At rest, the pointer of this rev counter leans on a pin that stands up through the dial. During assembly the fitter presses the pin down, lets the pointer pass over it, and releases it. The pin must return by itself and must not fall out.

Datum: the rear face of the dial. The dial is 0.8 mm thick, with a 2.0 mm hole. The pointer moves in a layer from 3.6 to 4.0 mm in front of the datum. Behind the dial is a blind pocket, 3.0 mm in diameter and 8.5 deep, holding a coil spring of 2.6 mm outside and 2.2 inside, solid at about 1.4 mm. The spring pushes forward. The pointer's force on the pin is far below 0.1 N.

40,000 a year.

With hardly any load, the pin is all about lengths. The front is 1.6 mm in diameter and stands 5 mm ahead of the datum, 1 mm past the pointer's layer. Pressed in by 2.5 mm, its tip sits 1.1 mm behind the pointer, which then passes freely and leaves 1.7 mm of pin showing above the dial.

A 2.8 mm collar, 2.5 long, sits behind the dial. It can't pass the 2.0 mm hole, so the pin is captive, and it guides the pin in the 3.0 mm pocket.

Behind it, a 1.6 mm tail runs inside the spring with 0.3 mm of room all round. The pocket's wall, 0.2 mm away, is what centres the spring. At 3.5 mm long the tail meets the pocket's floor after exactly 2.5 mm of travel, while the spring still has 3.5 mm and is far from solid.

I turn it from C360 brass bar at the collar's diameter, so only the two ends are cut.

CAD program (FreeCAD, mm):

```python
"""Stop pin. z = 0 is the dial's rear face; the pin's front points to -Z, its tail to +Z."""

import FreeCAD as App
import Part
from FreeCAD import Vector

LOOSE = 0.2
PIN_D = 1.6
PIN_L = 5
PIN_COLLAR_H = 2.5
PIN_TAIL_L = 3.5
PIN_BORE = 3

pin = Part.makeCylinder(PIN_D / 2, PIN_L, Vector(0, 0, -PIN_L))
collar = Part.makeCylinder((PIN_BORE - LOOSE) / 2, PIN_COLLAR_H)
tail = Part.makeCylinder(PIN_D / 2, PIN_TAIL_L, Vector(0, 0, PIN_COLLAR_H))

result = pin.multiFuse([collar, tail]).removeSplitter()
Part.show(result)
```
